This panel is the face of a cleaning robot. x from the centreline, y rearward, z from the ground, in mm.

It continues a body whose half width falls from 254 at z 157 to 229 at z 416, and whose front goes from y −287 to −265.5. The plan is a superellipse about y 20, exponent 3.1 to 2.6. Seen from the side, its edge runs through (−240, 415), (−166, 399), (−148, 378), (−141, 201), (−166, 176), (−235, 157).

Behind it, at y −185, 3.9 tapping screws come through a wall at (±172, 382) and (±188, 272). Grommets with 8 bores wait at y −228, (±166, 184).

Openings: a lidar slot, 42 high at z 226, back to y −154 on both sides; sensors 38 × 18 at (±156, 336) and (±198, 307.5), with flat flanges; lamps 30 × 10 at (±66.5, 165); two funnels round (±116.5, 149), 42 high, 33 wide above and 90 below on the inside, with walls 2 thick round that. It gets knocked by trolleys. 2,000 a year.

A double-curved skin with this many openings and hidden fixings is an injection moulding. I take PC-ABS, 3.5 mm thick, for the knocks, and it comes off the tool forward.

The lidar slot nearly cuts the panel in two. Only a strip about 12 mm wide is left at each end, so both parts need holding of their own. The upper part has four long bosses, 7.6 mm thick at the tip, that reach back to the wall, with 3.1 mm cored holes for the screws. The lower part has two 8.3 mm pegs that push into the 8 mm grommets and grip. They also let the fitter hang the panel before any screw is in.

Each oval sensor gets a flat seat sunk 5 mm into the curve, and the lamps get flat seats too, so flat parts seal against them. The openings widen slightly toward the front, and the funnels' cut-outs leave a narrow seam.

CAD program (build123d, mm):

```python
"""Front panel."""

import functools
import math
from bisect import bisect
from itertools import accumulate
from build123d import *

SIDES = (-1, 1)
CUT = Mode.SUBTRACT
FAR = 400  # past the robot on every side
DRAFT = math.tan(math.radians(1))
WALL = 3.5
SEAM = 0.8
BODY = [(105, 256, -290, 317, 20, 3.1, 4.2, 0), (157, 254, -287, 315, 20, 3.1, 4.2, 0), (217, 251, -284, 313, 20, 3.0, 4.2, 0),
        (278, 247, -280, 311, 20, 2.9, 4.2, 0), (338, 241, -275, 308, 20, 2.8, 4.2, 0), (384, 236, -270, 305, 20, 2.72, 4.2, 0),
        (400, 233.5, -268, 303, 20, 2.68, 4.2, 0), (416, 229, -265.5, 301, 20, 2.62, 4.2, 0), (431, 224.5, -263, 298.5, 20, 2.56, 4.2, 0),
        (447, 222.5, -261.5, 297, 20, 2.53, 4.2, 0), (505, 221, -260, 295, 20, 2.5, 4.2, 0)]  # the neck has draft
PANEL_TOP = [(-300, 417.5), (-240, 415.5), (-198, 411), (-166, 399), (-148, 378)]
PANEL_FOOT = [(-141, 201), (-148, 187), (-166, 176), (-193, 167), (-235, 157), (-300, 146)]
SLOT_Z, SLOT_H, SLOT_END = 226, 42, -154  # the lidar's slot: middle, height in front, y of its ends
OVALS, OVAL, OVAL_SEAT = [(156, 336), (198, 307.5)], (38, 18), 5  # x, z of the ranging sensors
LAMP_X, LAMP_Y, LAMP_Z, LAMP = 66.5, -279.5, 165, (30, 10)
POD_X, POD_Z, POD_TOP, POD_FOOT, POD_H = 116.5, 149, 33, 90, 42  # funnels of the line lasers
BEZEL_WALL = 2
BULKHEAD_Y = -185
APRON_Y = -228
BOSS_D, PILOT = 7.6, 3.1  # for 3.9 tapping screws
PANEL_BOSSES = [(s * x, BULKHEAD_Y, z) for s in SIDES for x, z in ((172, 382), (188, 272))]
PANEL_PEGS, PEG_D = [(s * 166, APRON_Y + 9, 184) for s in SIDES], 8.3  # they push into grommets


def rod(d, a, b, d_end=None):
    """A round from a to b; with d_end, a cone."""
    run = Vector(b) - Vector(a)
    start = Plane(a, z_dir=run)
    return Solid.make_cone(d / 2, d_end / 2, run.length, start) if d_end else Solid.make_cylinder(d / 2, run.length, start)


def rounded(points):
    """A face through corners (u, v) or (u, v, radius)."""
    face = Face(Wire.make_polygon([p[:2] for p in points]))
    for p in points:
        if len(p) > 2:
            face = face.fillet_2d(p[2], [face.vertices().sort_by_distance((*p[:2], 0))[0]])
    return face if face.normal_at().Z > 0 else -face


def oblong(w, h, r=None, grow=0):
    """A rounded rectangle about the origin; without r, a slot."""
    w, h, r = w / 2 + grow, h / 2 + grow, (h / 2 - 0.5 if r is None else r) + grow
    return rounded([(-w, -h, r), (w, -h, r), (w, h, r), (-w, h, r)])


def facing(x, y, z):
    """A plane that looks forward."""
    return Plane((x, y, z), x_dir=(1, 0, 0), z_dir=(0, -1, 0))


def across(face, x0=-FAR, x1=FAR):
    """A side outline (y, z), drawn through from x0 to x1."""
    return Solid.extrude(Plane.YZ.offset(x0) * face, (x1 - x0, 0, 0))


def ruled(*faces):
    return Solid.make_loft([f.outer_wire() for f in faces], ruled=True)


def between(rows, at, keys=None):
    """The row at a place, on curves through the given rows that never overshoot them."""
    keys = keys or [r[0] for r in rows]
    rates = [[(v - u) / (q - p) for u, v in zip(a, b)] for a, b, p, q in zip(rows, rows[1:], keys, keys[1:])]
    slopes = [rates[0], *([2 * p * q / (p + q) if p * q > 0 else 0 for p, q in zip(a, b)] for a, b in zip(rates, rates[1:])), rates[-1]]
    k = min(max(bisect(keys, at) - 1, 0), len(rows) - 2)
    h = keys[k + 1] - keys[k]
    t = (at - keys[k]) / h
    return [(1 + 2 * t) * (1 - t) ** 2 * a + t * (1 - t) ** 2 * h * p + t * t * (3 - 2 * t) * b + t * t * (t - 1) * h * q
            for a, b, p, q in zip(rows[k], rows[k + 1], slopes[k], slopes[k + 1])]


def plan_point(row, angle, inset=0.0):
    """A point of a plan section; angle 0 is the rear, 180 the front."""
    z, half, front, rear, wide, n_front, n_rear, taper = row

    def on(a):
        s, c = math.sin(math.radians(a)), math.cos(math.radians(a))
        n = n_rear if c > 0 else n_front
        r = (abs(s) ** n + abs(c) ** n) ** (-1 / n)
        return Vector(half * r * s * (1 - taper * max(-r * c, 0) ** 1.4), wide + r * c * (rear - wide if c > 0 else wide - front), z)

    way = (on(angle + 1) - on(angle - 1)).normalized()
    return on(angle) + Vector(way.Y, -way.X, 0) * inset


def loop(point_at, count=40):
    return Wire([Edge.make_spline([point_at(-360 * k / count) for k in range(count)], periodic=True, parameters=list(range(count + 1)))])


def lofted(rows, inset, count):
    """A smooth solid through plan sections at even steps, or the one that lies inset inside it."""
    keys = [0, *accumulate(math.hypot(b[0] - a[0], (abs(b[1] - a[1]) + abs(b[2] - a[2])) / 2) for a, b in zip(rows, rows[1:]))]
    wires = []
    for k in range(count):
        s = keys[-1] * k / (count - 1)
        a, row, b = (between(rows, s + d, keys) for d in (-2, 0, 2))
        lean = math.atan2((a[1] - b[1] + b[2] - a[2]) / 2, b[0] - a[0])

        def point_at(angle):
            up, inward = plan_point(b, angle) - plan_point(a, angle), plan_point(row, angle, 1) - plan_point(row, angle)
            here = math.atan2(up.dot(inward), up.Z)
            return plan_point([row[0] - inset * math.sin(lean), *row[1:]], angle, inset * (1 - math.sin(lean) * math.sin(here)) / math.cos(here))

        wires.append(loop(point_at))
    return Solid.make_loft(wires)


@functools.cache
def hull(inset):
    return lofted(BODY, inset, 34)


@functools.cache
def hollow(form):
    """The wall of a lofted form, open at both ends."""
    sides = [form(inset).faces().sort_by(SortBy.AREA).filter_by(GeomType.BSPLINE)[-1] for inset in (0, WALL)]
    rims = [Face.make_surface_from_curves(*(side.edges().sort_by(Axis.Z)[end] for side in sides)) for end in (0, -1)]
    return Solid(Shell(sides + rims)).fix()


def skin_at(x, z):
    """The point of the body's front at x and z."""
    _, half, front, _, wide, n, _, _ = between(BODY, z)
    return Vector(x, wide - (wide - front) * (1 - (abs(x) / half) ** n) ** (1 / n), z)


def skin_plane(x, z):
    along, up = skin_at(x + 1, z) - skin_at(x - 1, z), skin_at(x, z + 1) - skin_at(x, z - 1)
    return Plane(skin_at(x, z), x_dir=along, z_dir=along.cross(up))


def shifted(points, by):
    """An open line of points, moved to its left."""
    ways = [Vector(b[0] - a[0], b[1] - a[1]).normalized() for a, b in zip([points[0], *points], [*points[1:], points[-1]])]
    return [(p[0] - w.Y * by, p[1] + w.X * by) for p, w in zip(points, ways)]


def panel_side(grow=0.0):
    """The front panel's field."""
    line = shifted(PANEL_TOP + PANEL_FOOT, grow)
    top, foot = line[:len(PANEL_TOP)], line[len(PANEL_TOP):]
    way = (Vector(foot[0]) - Vector(top[-1])).normalized()
    upper, lower = Edge.make_spline(top, [(1, -0.03), way], scale=False), Edge.make_spline(foot, [way, (-1, -0.13)], scale=False)
    rest = Wire.make_polygon([foot[-1], (-FAR, foot[-1][1] - 10), (-FAR, top[0][1] + 5), top[0]], close=False)
    return across(Face(Wire([upper, Edge.make_line(top[-1], foot[0]), lower, *rest.edges()])))


def slot_side(grow=0.0, end=SLOT_END, r=4):
    """The lidar's slot, which opens toward the front."""
    near, far = (SLOT_H / 2 + grow - (y + 284) * 1.2 * DRAFT for y in (-FAR, end))
    return across(rounded([(-FAR, SLOT_Z - near), (end + grow, SLOT_Z - far, r), (end + grow, SLOT_Z + far, r), (-FAR, SLOT_Z + near)]))


def pod_mouth(side, grow):
    top, foot, h = POD_TOP / 2 + grow * 0.6, POD_FOOT / 2 + grow * 1.7, POD_H / 2 + grow
    return skin_plane(side * POD_X, POD_Z).offset(0.6) * rounded([(-foot, -h, 9 + grow), (foot, -h, 9 + grow), (top, h, 9 + grow), (-top, h, 9 + grow)])


def pod_rim(side, grow, lean):
    """A pod's outline, drawn straight back so that the panel comes off forward."""
    return ruled(*(Pos(0, d, 0) * pod_mouth(side, BEZEL_WALL + grow + lean * d * DRAFT) for d in (-8, 16)))


def oval_plane(x, z):
    """The seat of a ranging sensor, straight behind its opening."""
    aside = skin_plane(x, z).z_dir * OVAL_SEAT
    return skin_plane(x + aside.X, z + aside.Z).offset(-OVAL_SEAT)


def oval_hole(x, z, grow=0.0):
    return ruled(*(Pos(0, -d, 0) * (oval_plane(x, z) * oblong(*OVAL, grow=grow + 0.1 + 2 * d * DRAFT)) for d in (-0.5, 18)))


def oval_seat(x, z):
    """A flat seat behind an oval."""
    at = oval_plane(x, z)
    return ruled(at * oblong(OVAL[0] + 6, OVAL[1] + 4), at.offset(OVAL_SEAT + 0.5 - WALL) * oblong(OVAL[0] + 16, OVAL[1] + 6))


def lamp_seat(side):
    return ruled(*(facing(side * LAMP_X, LAMP_Y - d, LAMP_Z) * oblong(*LAMP, 3.5, 2 + d / 10) for d in (0, 4)))


def lamp_hole(side, grow=0.0):
    return ruled(*(facing(side * LAMP_X, LAMP_Y - d, LAMP_Z) * oblong(*LAMP, 3.5, grow + 0.1 + d * DRAFT * 0.6) for d in (-1, 12)))


def front_bosses(spots, d=BOSS_D, core=PILOT):
    """Bosses behind a front moulding, and their cored holes."""
    return ([rod(d, (x, y, z), (x, y - 50, z), d + 50 * DRAFT).split(skin_plane(x, z).offset(-WALL / 2), Keep.BOTTOM) for x, y, z in spots],
            [rod(core, (x, y + 1, z), (x, skin_at(abs(x) + 2, z + 2).Y + 4, z), core - 0.45) for x, y, z in spots])


(bosses, holes), (pegs, cores) = front_bosses(PANEL_BOSSES), front_bosses(PANEL_PEGS, PEG_D, 4)
with BuildPart() as panel:
    add(hollow(hull) & panel_side())
    add(bosses + pegs + [oval_seat(s * x, z) for s in SIDES for x, z in OVALS] + [lamp_seat(s) for s in SIDES])
    add([slot_side(), *holes, *cores, *(lamp_hole(s) for s in SIDES), *(oval_hole(s * x, z) for s in SIDES for x, z in OVALS),
         *(pod_rim(s, SEAM, -1) for s in SIDES)], mode=CUT)

result = panel.part
```
